Fixed ring of a robot joint's output bearing; it also ties the joint to the arm. Datum: front face. 1,000 a year.

- Fixed link: twelve M5 screws from the front, on 132 mm, first at 7.5°.
- Rollers: 8 × 7.8 mm, crossed at 45°, on a 112 mm circle 15.5 mm behind the datum. A separate ring, 126 mm outside, forms the race behind that plane.
- Front seal: 110 × 122 × 5 mm.
- Gear brim: seats 24 mm behind the datum, with a 126 mm spigot. Twelve M4 × 12 screws come through its 4.5 mm thickness on 132 mm, first at 15°. A 3 mm dowel sits on 136 mm at 22.5°.
- Motor housing: its M3 threads start 34 mm behind the datum, on 136 mm, every 30° from 0°. Screws are M3 × 35.
- Nothing may stand outside the 142 mm case.
- Load: 281 N m, 841 N m peak; 790 N on the worst roller.
- Indoor dust and splashes.

The roller track decides the material: 100Cr6, turned and milled soft, induction hardened at the race, then ground. The ring carries only the front flank of the vee. Behind the roller plane its bore opens to 126 mm, which centres both the separate race and the gear's spigot and leaves a shoulder for the race to seat on.

The case screws sit in twelve open notches, 7 mm wide and 6.5 mm deep. A 5.5 mm M3 head on the 136 mm circle reaches 70.75 mm radius, just inside the 71 mm rim; a 7 mm M4 head would stand out. From that depth an M3 × 35 gets 6.5 + 35 − 34 = 7.5 mm of thread.

The M5 threads are 10 mm deep from the front. The M4 threads come from the rear, 7.5° away, so the two sets never meet. The seal's seat is 5 mm deep, which leaves the seal flush.

The part in FreeCAD (millimetres):

```python
"""Outer ring."""

import math

import FreeCAD as App
import Part
from FreeCAD import Vector


def polar(radius, angle):
    return radius * math.cos(math.radians(angle)), radius * math.sin(math.radians(angle))


class Pattern:
    """Evenly spaced places on a circle about the axis."""

    def __init__(self, d, count, first=0):
        self.d, self.count, self.first = d, count, first

    @property
    def angles(self):
        return [self.first + 360 * k / self.count for k in range(self.count)]

    @property
    def spots(self):
        return [polar(self.d / 2, angle) for angle in self.angles]


class Ring:
    """Catalogue sizes of a bearing, seal or magnet."""

    def __init__(self, bore, d, width):
        self.bore, self.d, self.width = bore, d, width


class Corner:
    def __init__(self, d, y, chamfer=0):
        self.d, self.y, self.chamfer = d, y, chamfer


class Turned:
    """Half section of a round piece: its outside and its bore, each from front to rear. The front face is the piece's z = 0."""

    def __init__(self, outside, bore):
        self.outside, self.bore = [Corner(*c) for c in outside], [Corner(*c) for c in bore]
        self.front = self.outside[0].y
        self.length = self.outside[-1].y - self.front

    def z(self, station):
        return station - self.front

    def face(self):
        corners = self.outside + self.bore[::-1]
        places = [Vector(c.d / 2, 0, self.z(c.y)) for c in corners]
        points = []
        for k, c in enumerate(corners):
            here = places[k]
            if c.chamfer:
                for other in (places[k - 1], places[(k + 1) % len(places)]):
                    points.append(here + (other - here).normalize() * c.chamfer)
            else:
                points.append(here)
        return Part.Face(Part.makePolygon(points + points[:1]))


Y_OUTER = 20.5
Y_BRIM = 44.5
CASE_D = 142
SPLINE_D = 110
EDGE, LEAD, BEVEL = 0.3, 0.5, 1  # chamfers: broken edge, lead-in, rim
PITCH = {2: 0.4, 3: 0.5, 4: 0.7, 5: 0.8}  # ISO metric coarse
CLEARANCE = {2: 2.4, 3: 3.4, 4: 4.5, 5: 5.5}  # ISO 273 medium
MOUTH = 0.4  # a hole's chamfer, on the diameter
MOUNT_HOLES = Pattern(132, 12, 7.5)
MOUNT_THREAD = 10
CASE_SCREWS = Pattern(136, 12)
NOTCH_W, NOTCH_DEPTH = 7, 6.5
BRIM_SCREWS = Pattern(MOUNT_HOLES.d, 12, 15)
BRIM_THREAD = 8.6
CASE_DOWEL = Pattern(CASE_SCREWS.d, 1, 22.5)  # it only clocks; the pilots centre
DOWEL_D = 3
DOWEL_SEAT = 5
DOWEL_HOLE_DEPTH = DOWEL_SEAT + 0.5
RACE_PILOT = 126
ROLLERS = Pattern(112, 36)
ROLLER_D = 8
Y_RACE = 36
RACE_GAP = 0.5  # pitch circle to each ring's land
RACE_DEPTH = ROLLER_D / math.sqrt(2)
RACE_HALF = RACE_DEPTH - RACE_GAP
OUTER_LAND = ROLLERS.d + 2 * RACE_GAP
OUTER_ROOT = ROLLERS.d + 2 * RACE_DEPTH
MAIN_SEAL = Ring(SPLINE_D, 122, 5)
UP, DOWN = Vector(0, 0, 1), Vector(0, 0, -1)


def land(d, start, end, first=0, last=0):
    """A cylinder between two stations, with the chamfer at each end."""
    return [(d, start, first), (d, end, last)]


OUTER_RING = Turned(
    land(CASE_D, Y_OUTER, Y_BRIM, BEVEL, EDGE),
    [*land(MAIN_SEAL.d, Y_OUTER, Y_OUTER + MAIN_SEAL.width, LEAD),
     *land(OUTER_LAND, Y_OUTER + MAIN_SEAL.width, Y_RACE - RACE_HALF, EDGE),
     (OUTER_ROOT, Y_RACE), *land(RACE_PILOT, Y_RACE, Y_BRIM, last=EDGE)])


def chamfered_hole(d, depth, place, way):
    mouth = Part.makeCone((d + MOUTH) / 2, d / 2, MOUTH / 2, place, way)
    return Part.makeCylinder(d / 2, depth, place, way).fuse(mouth)


def tapped_hole(size, depth, place, way):
    """A blind thread, drilled three pitches deeper."""
    drill = Part.makeCylinder((size - PITCH[size]) / 2, depth + 3 * PITCH[size], place, way)
    return chamfered_hole(size, depth, place, way).fuse(drill)


def case_notch():
    """It opens toward +x, with a broken edge at each side of the rim."""
    half, rim = NOTCH_W / 2, math.sqrt(CASE_D**2 - NOTCH_W**2) / 2 - EDGE
    x = CASE_SCREWS.d / 2
    end = Part.Arc(Vector(x, half, 0), Vector(x - half, 0, 0), Vector(x, -half, 0)).toShape()
    sides = Part.makePolygon([
        Vector(x, -half, 0), Vector(rim, -half, 0), Vector(rim + 1, -half - 1, 0),
        Vector(rim + 1, half + 1, 0), Vector(rim, half, 0), Vector(x, half, 0)])
    return Part.Face(Part.Wire([end] + sides.Edges)).extrude(Vector(0, 0, NOTCH_DEPTH))


def notch_chamfer():
    """A 45 degree chamfer around the notch's mouth, open toward +x."""
    x, wide, narrow, height = CASE_SCREWS.d / 2, NOTCH_W / 2 + EDGE, NOTCH_W / 2 - EDGE, 2 * EDGE
    end = Part.makeCone(wide, narrow, height, Vector(x, 0, 0))
    section = Part.makePolygon([
        Vector(x, -wide, 0), Vector(x, wide, 0), Vector(x, narrow, height),
        Vector(x, -narrow, height), Vector(x, -wide, 0)])
    return end.fuse(Part.Face(section).extrude(Vector(CASE_D - CASE_SCREWS.d, 0, 0)))


ring = OUTER_RING.face().revolve(Vector(0, 0, 0), UP, 360)

notch, bevel = case_notch(), notch_chamfer()
ring = ring.cut([notch.rotated(Vector(0, 0, 0), UP, angle) for angle in CASE_SCREWS.angles])
ring = ring.cut([bevel.rotated(Vector(0, 0, 0), UP, angle) for angle in CASE_SCREWS.angles])

holes = [Part.makeCylinder(CLEARANCE[3] / 2, OUTER_RING.length + 2, Vector(x, y, -1))
         for x, y in CASE_SCREWS.spots]
holes += [tapped_hole(5, MOUNT_THREAD, Vector(x, y, 0), UP) for x, y in MOUNT_HOLES.spots]
holes += [tapped_hole(4, BRIM_THREAD, Vector(x, y, OUTER_RING.length), DOWN)
          for x, y in BRIM_SCREWS.spots]
holes += [chamfered_hole(DOWEL_D, DOWEL_HOLE_DEPTH, Vector(x, y, OUTER_RING.length), DOWN)
          for x, y in CASE_DOWEL.spots]
ring = ring.cut(holes)

result = ring.removeSplitter()
Part.show(result)
```
